Please design the nut that sets the end play of a worm shaft to 0.01 mm and takes its thrust in one direction.

The shaft ends in an M12 × 1 thread that stands 18 mm out of an iron sleeve. Take the sleeve's end face as datum. That face is 45 mm across; the hole round the shaft is 17 mm, and both shaft and hole sit 3 mm off the face's centre. Your nut turns with the shaft and rubs on this face.

A bought thin nut, 6 mm high and 18 mm across flats, locks against the outside of yours, so both must be held by spanners at once. Thrust reaches 1,710 N at hand-crank speed. The place is oily and open to chips. Quantity: 600 a year.

A standard M12 nut would have little face left outside the 17 mm hole. This one is turned with a 30 mm flange, which stays on the iron face even with the 3 mm offset. After the edge chamfer the rubbing ring runs from 17 to 29 mm, 433 mm², so 1,710 N gives 3.9 MPa.

The flange is 2 mm thick. Behind it a 22 mm body carries two flats 18 mm apart, the same size as the lock nut. Total length is 10 mm; with the 6 mm lock nut that leaves 2 mm of thread showing.

The thread moves the nut 1 mm a turn, so 0.01 mm of play is about 3.6° of spanner movement. The material is C45, blackened against rust.

The model, in build123d:

```python
"""Worm thrust nut. Bears on the end of the eccentric sleeve and sets the worm's end play; the thin nut locks it."""

from dataclasses import dataclass
from build123d import *

EDGE = 0.5
FLATS_Z = (2, 10)
WORM_NUT_M = 12
WORM_NUT_L = 10
WORM_NUT_FLATS = 18
CUT = Mode.SUBTRACT


def steps(start, *lands, edge=EDGE, bore=False):
    """A turned line of (diameter, z). A land is (d, end) or, tapered, (d, d at its end, end); outer corners are chamfered."""
    way, line = (-1 if bore else 1), []
    for k, (*d, end) in enumerate(lands):
        a, b = d[0], d[-1]
        rise = way * (a - lands[k - 1][-2]) if k else 99
        fall = way * (b - lands[k + 1][0]) if k + 1 < len(lands) else 99
        c0, c1, slope = min(edge, rise / 4), min(edge, fall / 4), (b - a) / (end - start)
        line += [(a - 2 * way * c0, start), (a + slope * c0, start + c0)] if c0 > 0.1 else [(a, start)] * (abs(rise) > 1e-6)
        line += [(b - slope * c1, end - c1), (b - 2 * way * c1, end)] if c1 > 0.1 else [(b, end)]
        start = end
    return line


def bore(start, *lands, edge=EDGE):
    return steps(start, *lands, edge=edge, bore=True)


def half(line, blends=()):
    """The half section through points (diameter, z); blends are (number of the point, radius)."""
    with BuildSketch(Plane.XZ) as section:
        with BuildLine():
            Polyline([(d / 2, z) for d, z in line], close=True)
        make_face()
        for k, radius in blends:
            fillet(section.vertices().sort_by_distance((line[k][0] / 2, line[k][1], 0))[0], radius)
    return section.sketch


@dataclass
class Turned:
    """A round blank. Grooves are (d, from, to); outside threads are (d, pitch, from, to)."""
    outside: list
    inside: list = ()
    grooves: list = ()
    threads: list = ()

    def section(self):
        inside = self.inside or [(0, self.outside[0][1]), (0, self.outside[-1][1])]
        face = half(self.outside + inside[::-1])
        for d, a, b in self.grooves:
            face -= half([(d, a), (d + 12, a), (d + 12, b), (d, b)])
        return face


def flats(across):
    return [Pos(0, side * (across / 2 + 5), FLATS_Z[0]) * Pos(-20, -5) * Solid.make_box(40, 10, FLATS_Z[1] - FLATS_Z[0]) for side in (-1, 1)]


WORM_NUT = Turned(steps(0, (30, FLATS_Z[0]), (22, WORM_NUT_L)), bore(0, (WORM_NUT_M, WORM_NUT_L), edge=0))
blank = WORM_NUT
across = WORM_NUT_FLATS

with BuildPart() as piece:
    revolve(blank.section())
    add(flats(across), mode=CUT)

result = piece.part
```
